Four of these sleeves, end to end over 160 mm, carry the magnets of a six-pole servo rotor and close their magnetic circuit. Each sits on a steel shaft seat of 32 js6, which has no keyway, and passes on a quarter of the 35 N m peak torque. Six magnets are glued round each sleeve: segments of 50°, 39.7 mm long and 4 mm thick, with a 26.05 mm inner radius. To stop the motor cogging, every sleeve must stand 5° further round than the one before, without measuring at assembly. The end rings at either end of the row have two 5.5 mm holes, opposite each other at 21 mm radius. The rotor gets as hot as 130 °C; production is 8,000 sleeves a year.

The magnets' field in this iron is nearly steady, so it needn't be laminated. Pressing and sintering then gives the magnet beds and the clocking features in one stroke; only the bore is turned, for the fit.

The sleeve is shrunk on, with a bore of 31.96 H6. At the least interference, 0.016 mm, the grip is about 20 MPa, and 20 x 4,020 mm² x 0.1 x 16 mm is near 130 N m against 9 N m. Sleeve and shaft are both steel, so heat doesn't loosen them.

Six ribs, 4.2 mm wide and 1.2 mm high, set the magnets' pitch with 0.17 mm of play a side.

Two nubs of 5 mm on the front face enter pockets in the sleeve before, which lie 5° further round. They taper by 10° to leave the die, and the first sleeve's nubs fit the end ring's holes.

CAD program (build123d, mm):

```python
"""Rotor core. One of four sleeves of sintered iron, shrunk on hot, that each carry a ring of magnets."""

from math import radians, tan
from build123d import *

LEAD_IN = 0.5
STACK_L = 160
SLOTS = 18
POLES = 6
MAGNET_RINGS = 4
CORE_D = 52
FENCE_W, FENCE_H, FENCE_R = 4.2, 1.2, 0.3  # ribs of the core, between the magnets
NUB_D = 5
NUB_H = 1.5
NUB_R = 21
NUB_DRAFT = 10
NUB_PLAY = 0.15
ROTOR_FIT = 0.04
MAGNET_L = STACK_L / MAGNET_RINGS
SKEW_STEP = 360 / SLOTS / MAGNET_RINGS
CORE_SEAT_D = 32
DOWN = (Align.CENTER, Align.CENTER, Align.MAX)


def slope(degrees):
    return tan(radians(degrees))


def turned(outline):
    """The solid that an outline of (diameter, z) sweeps about z."""
    with BuildPart() as part:
        with BuildSketch(Plane.XZ):
            Polygon(*[(d / 2, z) for d, z in outline], align=None)
        revolve(axis=Axis.Z)
    return part.part


CORE_BORE_D = CORE_SEAT_D - ROTOR_FIT


def core_outline():
    """Six beds for the magnets, between low ribs."""
    with BuildSketch() as outline:
        with PolarLocations(CORE_D / 2, POLES, 180 / POLES):
            Rectangle(2 * FENCE_H, FENCE_W)
        Circle(CORE_D / 2)
        fillet(outline.vertices(), FENCE_R)
    return outline.sketch


def core_blank():
    """Two nubs on its front face enter two pockets in the core before it, which are turned by one step of the skew."""
    with BuildPart() as part:
        extrude(core_outline(), amount=MAGNET_L)
        with PolarLocations(NUB_R, 2):
            Cone(NUB_D / 2 - NUB_H * slope(NUB_DRAFT), NUB_D / 2, NUB_H, align=DOWN)
        with Locations((0, 0, MAGNET_L)):
            with PolarLocations(NUB_R, 2, SKEW_STEP):
                mouth, depth = (NUB_D + NUB_PLAY) / 2, NUB_H + 0.5
                Cone(mouth - depth * slope(NUB_DRAFT), mouth, depth, align=DOWN, mode=Mode.SUBTRACT)
    return part.part


CORE_BORE = [(CORE_BORE_D + 2 * LEAD_IN, 0), (CORE_BORE_D, LEAD_IN), (CORE_BORE_D, MAGNET_L)]

with BuildPart() as part:
    add(core_blank())
    add(turned([(0, 0), *CORE_BORE, (0, MAGNET_L)]), mode=Mode.SUBTRACT)

result = part.part
```
